- Lifts a 6.7 kg craft box by its lid: 66 N at the grip, with snatches up to twice that.
- Datum: middle of the pivot axis, with the handle folded forward.
- It folds into a well in the lid. At the axis the side walls are 153.8 mm apart and 1.6 mm thick. The well runs from 6 mm behind the axis to 55 mm in front, with 20 mm front corners. Its floor is 4.8 mm below the axis and the lid's top 7 mm above. From 27 mm in front of the axis the floor slopes down for the fingers, to 13 mm below the axis at 45 mm and beyond.
- Each side wall has a bearing hole 6.3 mm wide on the axis, closed at the top.
- Folded, nothing may stand above the lid; it then turns up by about 100°.
- Four fingers must fit: 100 mm wide at least.
- Indoors, 5 to 40 °C, hand creams and oils.
- 100,000 a year.

Its legs must flex to get the pegs into the walls, so I use impact-copolymer PP, injection moulded in a straight-pull tool parted through the pegs.

Over the legs it measures 152.6 mm, which leaves 0.6 mm a side. At 9 mm thick it lies 2.5 mm below the lid's top. It reaches 45 mm from the axis, leaving 10 mm in front for fingertips, and its opening is 126 mm wide.

The grip is 13 mm deep. A solid bar would sink and cool slowly, so it is a ribbed channel with 2.8 mm walls, cored from the side hidden when folded. Loaded in the middle, it sees 66 × 153 / 4 = 2,500 N·mm on about 210 mm³, or 12 MPa; a snatch gives 24 MPa, below the 28 MPa yield at room temperature. At 40 °C the yield drops to about 21 MPa, but four fingers spread the pull over some 80 mm, so a snatch then gives 132 / 4 × (153 − 80 / 2) / 210 = 18 MPa.

The pegs are 6 mm thick, for 0.3 mm of play. Behind the wall each widens to a 7.2 mm barb that tapers to 5 mm, to lead it in.

The model, in FreeCAD:

```python
"""Carry handle. Lying folded, with its pivot on the y axis."""

from math import radians, tan

import FreeCAD as App
import Part
from FreeCAD import Vector

DRAFT = 1
SIDES = (-1, 1)
HANDLE_L = 152.6
HANDLE_T = 9
HANDLE_BAR = 13
HANDLE_REACH, HANDLE_R, HANDLE_WALL, HANDLE_RIB, HANDLE_RIB_PITCH = 45, 21, 2.8, 1.6, 20
PEG_D, PEG_L, BARB_D, BARB_TIP, BARB_L = 6, 2.6, 7.2, 5, 6
PEG_CORE, HANDLE_RIBS, LEG_RIB_X, HANDLE_ROUND = 1.8, 6, (9, 23), 2

ORIGIN = Vector(0, 0, 0)
X_AXIS = Vector(1, 0, 0)
Z_AXIS = Vector(0, 0, 1)


def slope(angle):
    return tan(radians(angle))


def frustum(x, y, top_x, top_y, height):
    """A block centred on the z axis, from its half sizes at the base and at the top."""
    wedge = Part.makeWedge(-x, 0, -y, -top_y, -top_x, x, height, y, top_y, top_x)
    return wedge.rotated(ORIGIN, X_AXIS, 90)


def pad(x0, x1, length, z0, z1, angle=DRAFT, r=0, y=0):
    """A block with draft: full size at z0, smaller at z1."""
    height = abs(z1 - z0)
    inset = height * slope(angle)
    half_x, half_y = (x1 - x0) / 2, length / 2
    if r:
        # two crossing blocks, with a quarter cone in each corner
        cx, cy = half_x - r, half_y - r
        block = frustum(half_x, cy, half_x - inset, cy, height)
        parts = [frustum(cx, half_y, cx, half_y - inset, height)]
        for i, (sx, sy) in enumerate(((1, 1), (-1, 1), (-1, -1), (1, -1))):
            corner = Part.makeCone(r, r - inset, height, ORIGIN, Z_AXIS, 90)
            corner = corner.rotated(ORIGIN, Z_AXIS, 90 * i)
            parts.append(corner.translated(Vector(sx * cx, sy * cy, 0)))
        block = block.multiFuse(parts).removeSplitter()
    else:
        block = frustum(half_x, half_y, half_x - inset, half_y - inset, height)
    if z1 < z0:
        block = block.rotated(ORIGIN, X_AXIS, 180)
    return block.translated(Vector((x0 + x1) / 2, y, z0))


def handle_loop(outer, inner, z0, z1):
    """A closed loop round the handle's pivot, between two distances in from its outline; narrower at z1."""
    inner -= abs(z1 - z0) * slope(DRAFT)
    body, opening = (
        pad(inset - HANDLE_REACH, HANDLE_REACH - inset, HANDLE_L - 2 * inset, *ends, r=HANDLE_R - inset)
        for inset, ends in ((outer, (z0, z1)), (inner, (z1, z0)))
    )
    return body.cut(opening)


half = HANDLE_T / 2

# cored from below and ribbed
channel = handle_loop(HANDLE_WALL, HANDLE_BAR - HANDLE_WALL, -half, half - HANDLE_WALL)
channel = channel.cut(pad(-HANDLE_REACH, -HANDLE_WALL / 2, HANDLE_L, half, -half))
for i in range(HANDLE_RIBS):
    rib_y = (i - (HANDLE_RIBS - 1) / 2) * HANDLE_RIB_PITCH
    channel = channel.cut(pad(0, HANDLE_REACH, HANDLE_RIB, half, -half, y=rib_y))
for x in LEG_RIB_X:
    channel = channel.cut(pad(x - HANDLE_RIB / 2, x + HANDLE_RIB / 2, HANDLE_L, half, -half))

handle = handle_loop(0, HANDLE_BAR, 0, -half).fuse(handle_loop(0, HANDLE_BAR, 0, half)).removeSplitter()
top_edges = [e for e in handle.Edges if e.CenterOfMass.z > half - 0.01]
handle = handle.makeFillet(HANDLE_ROUND, top_edges)
bottom_edges = [e for e in handle.Edges if e.CenterOfMass.z < -half + 0.01]
handle = handle.makeFillet(HANDLE_ROUND / 2, bottom_edges)

# each leg ends in a round hub
outline = Part.makePolygon([
    Vector(0, -HANDLE_L, -half),
    Vector(0, -HANDLE_L, -HANDLE_T),
    Vector(2 * HANDLE_REACH, -HANDLE_L, -HANDLE_T),
    Vector(2 * HANDLE_REACH, -HANDLE_L, HANDLE_T),
    Vector(0, -HANDLE_L, HANDLE_T),
    Vector(0, -HANDLE_L, half),
])
hub = Part.Arc(
    Vector(0, -HANDLE_L, half),
    Vector(-half, -HANDLE_L, 0),
    Vector(0, -HANDLE_L, -half),
).toShape()
side_view = Part.Face(Part.Wire(outline.Edges + [hub])).extrude(Vector(0, 2 * HANDLE_L, 0))
handle = handle.common(side_view).cut(channel)

for s in SIDES:
    root = s * (HANDLE_L - HANDLE_WALL) / 2
    neck = s * (HANDLE_L / 2 + PEG_L)
    outward = Vector(0, s, 0)
    peg = Part.makeCylinder(PEG_D / 2, abs(neck - root), Vector(0, root, 0), outward)
    barb = Part.makeCone(BARB_D / 2, BARB_TIP / 2, BARB_L, Vector(0, neck, 0), outward)
    # The peg is cored from below
    core = pad(-PEG_CORE / 2, PEG_CORE / 2, 2 * (BARB_L + 1), -half, PEG_CORE / 2, y=neck - s * PEG_L)
    handle = handle.fuse(peg.fuse(barb)).cut(core)

result = handle.removeSplitter()
Part.show(result)
```
